This is the middle of a 50 ohm line, DC to 6 GHz, in a lightning arrester. Use its midpoint as datum.

The bore round it is 8.2 mm across within 5 mm of the midpoint and 7.6 mm beyond. Two PTFE beads, bore 2.2 mm and 4 mm long, carry it; their inner faces are at ±14 mm, and they must not slip. Beyond them, at ±18 mm, a contact is soldered on each end. Each contact has a 2.0 mm cup at least 3 mm deep.

At the midpoint the flat 5 mm face of a gas tube is pressed on from one side with 9.6 N. The tube can rest 1.0 to 1.6 mm from the axis. Idle, it adds 0.5 pF, stray included, which the line has to absorb. The assembled line is slid in blind, at any angle. Surge 10 kA, 8/20 microseconds; steady feed 2 A. 50,000 a year.

Half a picofarad across a 50 ohm line reflects badly at 6 GHz, so the rod has to supply matching inductance. A waist 2.4 mm across and 9 mm long gives 0.2 × ln(8.2/2.4) × 9 = 2.2 nH. With its own 0.41 pF plus the 0.5 pF, the square root of L over C is 49 ohms. The thicker 3.8 mm lengths beside it, about 42 ohms, complete a low-pass filter. Being round, the waist meets the tube at any angle.

With supports 32 mm apart, 9.6 N bends the waist to 57 MPa, low for brass.

The 3.8 mm part ends at ±14 mm in shoulders that stop the beads. Their seats are knurled to 2.22 mm, slightly over the beads' bore, so that they grip. Spigots 1.95 mm across and 2.5 mm long leave a thin film of room for solder.

It is turned from brass bar, both ends alike, with the waist plunged last, and gold plated.

The model, in build123d:

```python
"""Centre rod."""

from build123d import *

EDGE, SMALL_EDGE = 0.3, 0.15  # chamfers
BORE_D, ROD_D, ROD_L, WAIST_D, WAIST_L = 7.6, 3.8, 28, 2.4, 9
BEAD_BORE = 2.2
BEAD_L = 4
BEAD_GRIP = 0.02
SOLDER_D = 2
SOLDER_PLAY = 0.05
SPIGOT_L = 2.5
ROD_END = [  # from the rod's middle
    (ROD_D, ROD_L / 2), (BEAD_BORE + BEAD_GRIP, ROD_L / 2), (BEAD_BORE + BEAD_GRIP, ROD_L / 2 + BEAD_L - EDGE),
    (SOLDER_D - SOLDER_PLAY, ROD_L / 2 + BEAD_L), (SOLDER_D - SOLDER_PLAY, ROD_L / 2 + BEAD_L + SPIGOT_L - SMALL_EDGE),
    (SOLDER_D - SOLDER_PLAY - 2 * SMALL_EDGE, ROD_L / 2 + BEAD_L + SPIGOT_L)]


def turned(outside, inside=()):
    """An outline revolved about z; solid if it has no inside."""
    inside = list(inside) or [(0, outside[0][1]), (0, outside[-1][1])]
    with BuildPart() as piece:
        with BuildSketch(Plane.XZ):
            Polygon(*[(d / 2, z) for d, z in outside + inside[::-1]], align=None)
        revolve(axis=Axis.Z)
    return piece.part


def band(d1, d2, z, width):
    """The ring that a grooving tool takes out."""
    return turned([(d2, z), (d2, z + width)], [(d1, z), (d1, z + width)])


with BuildPart() as rod:
    add(turned([(d, -z) for d, z in ROD_END[::-1]] + ROD_END))
    # the gas tube bears on this waist at any angle of the rod; its inductance offsets the tube's capacitance
    add(band(WAIST_D, BORE_D, -WAIST_L / 2, WAIST_L), mode=Mode.SUBTRACT)

result = rod.part
```
